This is the common base on which a mulcher's petrol engine (57 kg) and the generator and pump group (28 kg) are built up, lowered in, and carried on four rubber mounts with M10 threads. From the engine's drive face and crankshaft axis, with x toward the engine, the mounts stand at x -275 and 300, y -175 and 215; the engine's M10 feet at x 40 and 190, y ±105; the generator's M10 feet at x -80 and -210, y 94 and 218. The generator must slide along y, 17 mm toward the crankshaft axis and 6 mm away, to change and tighten its belts. Engine oil drains downward at x 170, y 0, and a chassis beam passes 15 mm below the bed's underside, under two engine feet. Allow 3 g of shock; 100 a year.

All feet stand at one height, so the bed can be a flat plate, 635 × 450 mm, laser-cut from S355 with no bends or machining. Flatness also matters underneath: a bolt head of 6.4 mm leaves 8.6 mm over the chassis beam, where folded edges or ribs would cost that room.

Thickness is 6 mm. At 3 g the bending under the engine is about 240 N m. The section beside the window, through two of the engine's bolt holes, keeps 288 mm, with a modulus of 1,730 mm³, so it sees about 140 MPa.

Mounts and engine feet get 11 mm holes. The generator gets four slots along y, giving 17 mm inward and 6 mm outward.

A window of 220 × 140 mm under the engine lets the oil drain through. A second, 160 × 170 mm, lies under the pump. All window corners have a 25 mm radius, since the plate shakes all day.

The part in CadQuery (millimetres):

```python
"""Engine bed, from its underside up. The engine's drive (PTO) face and crankshaft axis lie at x -230, y -20."""

import cadquery as cq

BED_T = 6
BUFFERS = [(x, s * 195) for x in (-505, 70) for s in (-1, 1)]
PTO_X = -230
PACK_Y = -20
ENGINE_FEET = [(x, s * 105) for x in (40, 190) for s in (-1, 1)]  # from the PTO face
GENERATOR_X = -275
GENERATOR_Y = 136
GENERATOR_FEET = [(x, s * 62) for x in (-35, -165) for s in (-1, 1)]
BELT_SLACK, BELT_STRETCH = 17, 6  # how far the generator slides toward the crankshaft axis, and away
CLEAR = {3: 3.4, 4: 4.5, 5: 5.5, 6: 6.6, 8: 9, 10: 11, 12: 13.5, 14: 15.5, 16: 17, 20: 21}


def shifted(points, at):
    return [(at[0] + u, at[1] + v) for u, v in points]


def rounded_plate(at, size, r):
    return cq.Workplane("XY").moveTo(*at).rect(*size).extrude(BED_T).edges("|Z").fillet(r)


GENERATOR_BOLTS = shifted(GENERATOR_FEET, (GENERATOR_X, GENERATOR_Y))


def make_engine_bed():
    bed = (
        rounded_plate((-217.5, 0), (635, 450), 20)
        .pushPoints(BUFFERS + shifted(ENGINE_FEET, (PTO_X, PACK_Y)))
        .circle(CLEAR[10] / 2)
        .cutBlind(BED_T)
        .pushPoints(shifted(GENERATOR_BOLTS, (0, (BELT_STRETCH - BELT_SLACK) / 2)))
        .slot2D(BELT_SLACK + BELT_STRETCH + CLEAR[10], CLEAR[10], 90)
        .cutBlind(BED_T)
    )
    for at, size in [((-100, PACK_Y), (220, 140)), ((-410, -70), (160, 170))]:
        bed = bed.cut(rounded_plate(at, size, 25))
    return bed


result = make_engine_bed()
```
